Between the motor and the main brush of a robot vacuum, one double gear runs free on a fixed 2 mm steel pin. Heights count from the gear case's mounting face. The brass motor pinion has 16 teeth of module 0.6, profile shift +0.3, spans 6.4 to 10 mm and lies 19.2 mm from the pin. The acetal output gear has 32 teeth of module 0.8, shift -0.3, spans 2.1 to 6.6 mm and lies 18 mm away. Pressure angle is 20°; the two steps must give 3:1 and then 2.46:1. The case's floor is at 1.6 mm and the cover's thrust face, 4.2 mm across, at 10.1 mm. The motor turns at 9,000 rpm and gives 25 mN m at most. The gear is greased and shut in; 300,000 are needed a year.

The ratios fix the teeth: 48 of module 0.6 for the wheel and 13 of module 0.8 for the pinion. Thirteen teeth at 20° would be undercut; a shift of +0.3 exceeds the 0.24 that prevents it. The wheel takes -0.3, so both centre distances stay standard.

At the peak, the pinion carries 0.075 N m / 5.2 mm = 14 N. Over 4.5 mm of mesh that is 14 / (4.5 × 0.8 × 0.35) = 11 MPa, well within PA6. Nylon also runs well against the acetal output gear and the brass pinion.

The wheel is 2.9 mm wide and the pinion 4.9 mm long, moulded in one piece. A short collar 4.6 mm across takes the thrust below. End play is 0.2 mm at each face, and the 2.12 mm bore runs free on the pin. The mould parts between wheel and pinion. Its pin gate lies in the wheel's face, outside the thrust area.

CAD program (FreeCAD, mm):

```python
"""Roller idler."""

import math
import FreeCAD as App
import Part
from FreeCAD import Vector

THIN = 1.6
SHIFT, BACKLASH = 0.3, 0.16  # in modules
ROLLER_TRAIN = [(0.6, 16, 48), (0.8, 13, 32)]
SIDE_DEPTH = 14.4
PIN_D = 2
UPPER_WHEEL = (7, 9.9)
END_PLAY = 0.2


def polar(r, way):
    return Vector(r * math.cos(math.radians(way)), r * math.sin(math.radians(way)), 0)


def prism(outline, z0, z1):
    """Outline extruded from z0 to z1."""
    return outline.translated(Vector(0, 0, z0)).extrude(Vector(0, 0, z1 - z0))


def gear_outline(module, teeth, shift):
    """Involute teeth of 20 degrees, the first along +x."""
    pitch, pressure = module * teeth / 2, math.radians(20)
    base, tip, root = pitch * math.cos(pressure), pitch + module * (1 + shift), pitch - module * (1.25 - shift)
    thick = module * (math.pi / 2 + 2 * shift * math.tan(pressure) - BACKLASH / 2)
    involute = lambda a: math.tan(a) - a
    half = lambda r: math.degrees(thick / 2 / pitch + involute(pressure) - involute(math.acos(min(base / r, 1))))
    flank = [(r, half(r)) for r in (max(base, root), (max(base, root) + tip) / 2, tip)]
    edges, step = [], 360 / teeth
    for k in range(teeth):
        for side in (-1, 1):
            edges.append(Part.Arc(*[polar(r, k * step + side * a) for r, a in flank]).toShape())
            if base > root:
                edges.append(Part.makeLine(polar(root, k * step + side * half(root)), polar(base, k * step + side * half(root))))
        edges.append(Part.makeLine(polar(tip, k * step - half(tip)), polar(tip, k * step + half(tip))))
        edges.append(Part.makeLine(polar(root, k * step + half(root)), polar(root, (k + 1) * step - half(root))))
    return Part.Face(Part.Wire(Part.sortEdges(edges)[0]))


def pinion_teeth(stage):
    return gear_outline(stage[0], stage[1], SHIFT)


def wheel_teeth(stage):
    return gear_outline(stage[0], stage[2], -SHIFT)


train = ROLLER_TRAIN
k = 0
wheel_z = UPPER_WHEEL
pinion_z = (2.1, UPPER_WHEEL[0])
hub_z = (THIN + END_PLAY, 2.1)

gear = prism(wheel_teeth(train[k]), *wheel_z)
gear = gear.fuse(prism(pinion_teeth(train[k + 1]), *pinion_z))
gear = gear.fuse(Part.makeCylinder(4.6 / 2, hub_z[1] - hub_z[0], Vector(0, 0, hub_z[0])))
gear = gear.cut(Part.makeCylinder((PIN_D + 0.12) / 2, SIDE_DEPTH))

result = gear.removeSplitter()
Part.show(result)
```
